The thumb of a prosthetic hand closes when a sliding rod pushes against a fixed bracket. This part carries the push between them.

Requirements, from the rod's pin as datum:
- the rod's pin is 2 mm, hardened and fixed in the rod; this part swings on it;
- the bracket's pin is 2.5 mm, hardened, 13 mm away; it turns in the bracket's 2.55 mm bores, so it must not turn in this part;
- both ends sit in forks 3.1 mm wide, and the room in the rod's fork ends 2.4 mm behind the pin;
- push up to 350 N, with the part swinging about 11 degrees;
- greased, with slow movement, thousands of grips a year;
- 150 a year.

The load is a push over only 13 mm, so a plain flat bar with round ends does it. It is 4.2 mm wide and 2.9 mm thick, which leaves 0.2 mm of side play in the forks. The compression between the pins is 29 MPa (350 / 12.2 mm²), and a bar this short does not buckle.

The end radius is 2.1 mm, so it swings within the 2.4 mm behind the rod's pin.

Brass C360 runs well on a hardened, greased pin and mills cleanly. The pressure on the 2 mm pin is 60 MPa (350 / (2 x 2.9)). That hole is reamed to 2.05 mm for a running fit. The other is reamed to 2.53 mm, and its pin is bonded in with retaining compound. A press fit would strain the wall of about 0.8 mm round that hole.

The part in build123d (millimetres):

```python
"""Push link. It lies along x, from the rod's pin at the origin to the bracket's pin."""

from build123d import *

PIN_D = 2
LOAD_PIN_D = 2.5
FREE = 0.05
BONDED = 0.03
CLEVIS_LENGTH = 13
CLEVIS_EYE = 2.1
CLEVIS_TONGUE = 2.9


def hole(at, along, d, depth, **words):
    """A hole of d to its full depth. words: tap (its depth), reamed, flat (a flat bottom), countersink (its diameter)."""
    return {"at": tuple(at), "along": tuple(along), "d": d, "depth": depth, **words}


PITCH = {2: 0.4, 2.5: 0.45, 3: 0.5, 10: 1.5}  # ISO metric coarse
DRILL_POINT = 0.3  # of the diameter, at 118 degrees


def drill(holes):
    """Cuts holes into the part that is being built."""
    for h in holes:
        r, depth = h["d"] / 2, h["depth"]
        mouth = [(h["countersink"] / 2, 0), (r, h["countersink"] / 2 - r)] if "countersink" in h else [(r, 0)]
        core = r - PITCH[h["d"]] / 2 if h.get("tap", depth) < depth else r
        thread = [(r, h["tap"]), (core, h["tap"])] if core < r else []
        tip = depth if h.get("flat") else depth + 2 * core * DRILL_POINT
        half = Face(Wire.make_polygon([(x, 0, z) for x, z in [(0, 0), *mouth, *thread, (core, depth), (0, tip)]]))
        add(Plane(h["at"], z_dir=h["along"]) * Solid.revolve(half, 360, Axis.Z), mode=Mode.SUBTRACT)


def cross_hole(at, half, d, **words):
    """A hole along z through a piece that reaches half to each side."""
    return hole((*at, half + 0.2), (0, 0, -1), d, 2 * half + 0.4, through=True, **words)


def push_link_holes():
    return [cross_hole((x, 0), CLEVIS_TONGUE / 2, d, reamed=True) for x, d in ((0, PIN_D + FREE), (CLEVIS_LENGTH, LOAD_PIN_D + BONDED))]


with BuildPart() as link:
    with BuildSketch():
        with Locations((CLEVIS_LENGTH / 2, 0)):
            SlotCenterToCenter(CLEVIS_LENGTH, 2 * CLEVIS_EYE)
    extrude(amount=CLEVIS_TONGUE / 2, both=True)
    drill(push_link_holes())

result = link.part
```
